Inside a vacuum gate valve a lever turns on a fixed pivot and drives the gate. Design the piece that holds this pivot on the bonnet, for 1,000 valves a year.

Take the pivot axis as datum. The 304 bonnet's inner face is 23.2 mm away. It has a pocket 2 mm deep, 12.34 mm wide along the pivot axis and 19 mm long, with 3 mm corner radii.

The lever is 6 mm thick, with a rounded end of 6.5 mm radius about the pivot. Its short arm, 13 mm wide and 22 mm long, swings from 45 degrees off the direction of the gate to 45 degrees off that of the bonnet. The 6 mm pin has retaining rings with inner faces 12.6 mm apart.

Allow for the full piston force at the pivot, 0.7 MPa × 3,117 mm² = 2,180 N, toward or away from the bonnet. It all runs dry in vacuum, is baked at 200 °C and makes 40,000 cycles between services.

A fork holds the pin on both sides of the lever, so the pin is not bent as a cantilever. It is milled from 304, which welds to the bonnet.

The slot is 6.3 mm wide and gives the lever 0.15 mm on each side. Two 3 mm cheeks make 12.3 mm overall, which fits the pocket closely and leaves the retaining rings 0.15 mm each.

The block is 13 mm high, with the pivot 6.5 mm from its free end. Beside the 6 mm hole the two cheeks see 2,180 / (2 × 3 × 7) = 52 MPa.

The slot's floor is 19.7 mm from the pivot. The short arm's edge comes to about 15.5 mm within the fork, so it swings free. That leaves a 5.5 mm foot joining the cheeks: 2 mm sits in the pocket and 3.5 mm stands out for the weld. The foot keeps square corners, because the pocket is 3 mm longer at each end and its radii stay clear.

CAD program (CadQuery, mm):

```python
"""Lever bracket."""

import cadquery as cq

MOUTH_X = 233.5
GASKET_T = 0.5
LAND_H = 0.2
BONNET_X = MOUTH_X + GASKET_T + LAND_H
LET_IN = 2
PIVOT = (211, 27.5)
PIN_D = 6
EYE_R = 6.5
LEVER_T = 6
LINK_T = 3
SIDE_PLAY = 0.15
BRACKET_FOOT = 5.5
LINK_Y = LEVER_T / 2 + SIDE_PLAY

foot = BONNET_X + LET_IN - PIVOT[0]
back = cq.Workplane("XY", origin=(-EYE_R, 0, 0))

slot = back.box(
    foot - BRACKET_FOOT + EYE_R, 2 * EYE_R, 2 * LINK_Y, centered=(False, True, True)
)

result = (
    back.box(
        foot + EYE_R, 2 * EYE_R, 2 * (LINK_Y + LINK_T), centered=(False, True, True)
    )
    .cut(slot)
    .faces(">Z")
    .workplane(origin=(0, 0, 0))
    .hole(PIN_D)
)
```
